- Seals a finished solenoid coil against water and oil, and forms the seat for its cable plug. 6,000 a year.
- Datum: coil axis, z 0 at the valve's end face, which must stay free; y upward.
- Can: outside 45, bore 41, z 0.2 to 50, open at the top over a width of 24 up to z 24. Inside it are a winding 38.5 across and a washer up to z 3.
- Terminal board: 23 wide, reaching y 26.3.
- Plug: 27 square with a flat gasket, centred at z 19.5, seated at y 28.5. Blades stand 11 above the seat at x ±9, and an earth blade at z 28.5.
- A threaded insert, 5.5 across and 8 deep, takes the plug's M3 screw in the centre.
- Loads: the screw's pull, tugs on the cable, heat from the winding. IP65 with the plug on.

Everything inside is already assembled, so the jacket is moulded over it. An epoxy moulding compound flows into narrow gaps, does not soften when the winding is warm, and grips metal.

Inside the can it fills the 1.25 mm between winding and wall. This keeps water out and carries heat to the steel. Through the can's opening it joins a block on top, so shell and socket are one piece and the block cannot be pulled off.

The block is 34.5 mm wide and 33 mm long at its root, starting at z 0.2 to stay clear of the valve. Its top at y 28.5 leaves 2.2 mm of resin over the terminal board and 6 mm over the can. The sides taper by 1 degree so that the mould opens upward. The top face then ends at about z 33, level with the gasket's edge. The two top edges along the coil axis are rounded by 1.8 mm. The resin closes round the blades and the insert, and holds them against the plug's pull.

The model, in CadQuery:

```python
"""Coil jacket."""

import math
import cadquery as cq

COIL_D, COIL_L, CAN_T, CAN_R = 45, 50, 2, 3
SLOT_W, SLOT_L, YOKE_T, TIGHT = 24, 24, 3, 0.08
WINDING_D, WIRE = 38.5, 0.4
CHEEK = YOKE_T + 1.8  # the near cheek carries the terminals
BOBBIN_HUB = 25.8
LUG_W, LUG_H, LUG_AT, LEAD_X, WRAP_AT = 4, 5.5, 1.8, 5.5, 7  # the solder stays clear of the bobbin
CAN_RIM = 0.2  # stands back, so that the yoke washer bears on the pilot body
BLOCK_W, BLOCK_L, BLOCK_TOP, SOCKET_AT = 34.5, 33, 28.5, 19.5
BLADE_W, BLADE_T, BLADE_PITCH, BLADE_H = 6.3, 0.8, 18, 11  # EN 175301-803 (DIN 43650) form A
TANG_H, TANG_W, ANCHOR_H, ANCHOR_D, INSERT = 23.5, 3, 25.5, 2, (5.5, 8)
EARTH_FOOT, EARTH_R = 4.7, 0.5


def tan(angle):
    return math.tan(math.radians(angle))


def rod(d, z0, z1):
    return cq.Workplane("XY", origin=(0, 0, z0)).circle(d / 2).extrude(z1 - z0)


def make_terminal_board():
    """The part of the bobbin that stands out through the can's slot."""
    width, length = BLADE_PITCH + LUG_W + 1, TANG_H + LUG_H / 2
    end = width / 2 - length * tan(1)
    places = [(-BLADE_PITCH / 2, TANG_H), (BLADE_PITCH / 2, TANG_H)]
    board = (
        cq.Workplane("XY", origin=(0, 0, YOKE_T))
        .polyline([(-width / 2, 0), (width / 2, 0), (end, length), (-end, length)])
        .close()
        .extrude(CHEEK - YOKE_T)
    )
    # pockets for the blades' tangs
    lugs = cq.Workplane("XY", origin=(0, 0, LUG_AT)).pushPoints(places).rect(LUG_W, LUG_H).extrude(YOKE_T - LUG_AT)
    pockets = (
        cq.Workplane("XY", origin=(0, 0, LUG_AT))
        .pushPoints(places)
        .rect(BLADE_T, TANG_W - TIGHT)
        .extrude(CHEEK - LUG_AT)
    )
    # the start lead climbs in this groove, clear of the layers
    groove = cq.Solid.makeCone(
        0.5, 0.7, TANG_H - LUG_H, cq.Vector(LEAD_X, BOBBIN_HUB / 2 - 0.8, CHEEK), cq.Vector(0, 1, 0)
    )
    return board.union(lugs).cut(pockets).cut(cq.Workplane(obj=groove))


def make_leads():
    z, bend = CHEEK + WRAP_AT, 1.5
    start = (LEAD_X, WINDING_D / 2 - 3, z)
    path = (
        cq.Workplane("XY", origin=(0, 0, z))
        .moveTo(LEAD_X, start[1])
        .lineTo(LEAD_X, TANG_H - bend)
        .tangentArcPoint((bend, bend))
        .lineTo((BLADE_PITCH - BLADE_T - WIRE) / 2, TANG_H)
        .wire()
    )
    lead = cq.Workplane("ZX", origin=start).circle(WIRE / 2).sweep(path)
    # each bared end goes three times round a tang, and is soldered
    wrap = cq.Workplane("XY", origin=(BLADE_PITCH / 2, TANG_H, z)).box(BLADE_T + 2 * WIRE, TANG_W + 2 * WIRE, 3 * WIRE)
    return lead.union(wrap).mirror("YZ", union=True)


def make_can():
    slot = cq.Workplane("XZ").rect(SLOT_W, 2 * SLOT_L).extrude(-COIL_D).edges("|Y").fillet(2)
    return rod(COIL_D, CAN_RIM, COIL_L).edges(">Z").fillet(CAN_R).faces("<Z").shell(-CAN_T).cut(slot)


def make_blade():
    foot, top = TANG_H - TANG_W / 2, BLOCK_TOP + BLADE_H
    tang_end = SOCKET_AT - LUG_AT  # the tang is pressed into the bobbin
    return (
        cq.Workplane("XY")
        .polyline([
            (-BLADE_W / 2, foot),
            (tang_end, foot),
            (tang_end, foot + TANG_W),
            (BLADE_W / 2, foot + TANG_W),
            (BLADE_W / 2, top),
            (-BLADE_W / 2, top),
        ])
        .close()
        .extrude(BLADE_T / 2, both=True)
        .edges("|Z")
        .filter(lambda e: e.Center().y < BLOCK_TOP)
        .fillet(0.5)
        .faces(">Z")
        .workplane(origin=(0, ANCHOR_H, 0))  # the resin keys through this hole
        .hole(ANCHOR_D)
        .rotate((0, 0, 0), (0, 1, 0), 90)
    )


def make_earth_blade():
    """Its bent foot is projection welded to the can."""
    bend = BLADE_T + EARTH_R
    knee = COIL_D / 2 + bend
    top = BLOCK_TOP + BLADE_H
    return (
        cq.Workplane("YZ", origin=(0, 0, SOCKET_AT + BLADE_PITCH / 2))
        .moveTo(COIL_D / 2, BLADE_T / 2 - EARTH_FOOT)
        .lineTo(COIL_D / 2, BLADE_T / 2 - bend)
        .tangentArcPoint((bend, bend))
        .lineTo(top, BLADE_T / 2)
        .lineTo(top, -BLADE_T / 2)
        .lineTo(knee, -BLADE_T / 2)
        .tangentArcPoint((-EARTH_R, -EARTH_R))
        .lineTo(COIL_D / 2 + BLADE_T, BLADE_T / 2 - EARTH_FOOT)
        .close()
        .extrude(BLADE_W / 2, both=True)
    )


def make_insert():
    groove = (
        cq.Workplane("XZ", origin=(0, BLOCK_TOP - 3, SOCKET_AT))
        .circle(INSERT[0] / 2)
        .circle(INSERT[0] / 2 - 0.6)
        .extrude(2)
    )
    return (
        cq.Workplane("XZ", origin=(0, BLOCK_TOP, SOCKET_AT))
        .circle(INSERT[0] / 2)
        .extrude(INSERT[1])
        .cut(groove)
    )


jacket = (
    cq.Workplane("ZX", origin=(0, 13, CAN_RIM + BLOCK_L / 2))
    .rect(BLOCK_L, BLOCK_W)
    .extrude(BLOCK_TOP - 13, taper=1)
    .edges("|Z")
    .edges(">Y")
    .fillet(1.8)
    .union(rod(COIL_D - CAN_T, YOKE_T, COIL_L - CAN_T))
    .cut(rod(WINDING_D, 0, COIL_L))
)

# all that the jacket is moulded over
jacket = (
    jacket.cut(make_can())
    .cut(rod(COIL_D - 2 * CAN_T + TIGHT, 0, YOKE_T))  # yoke washer
    .cut(make_terminal_board())
    .cut(make_leads())
    .cut(make_earth_blade())
)
for s in (1, -1):
    jacket = jacket.cut(make_blade().translate((s * BLADE_PITCH / 2, 0, SOCKET_AT)))

result = jacket.cut(make_insert())
```
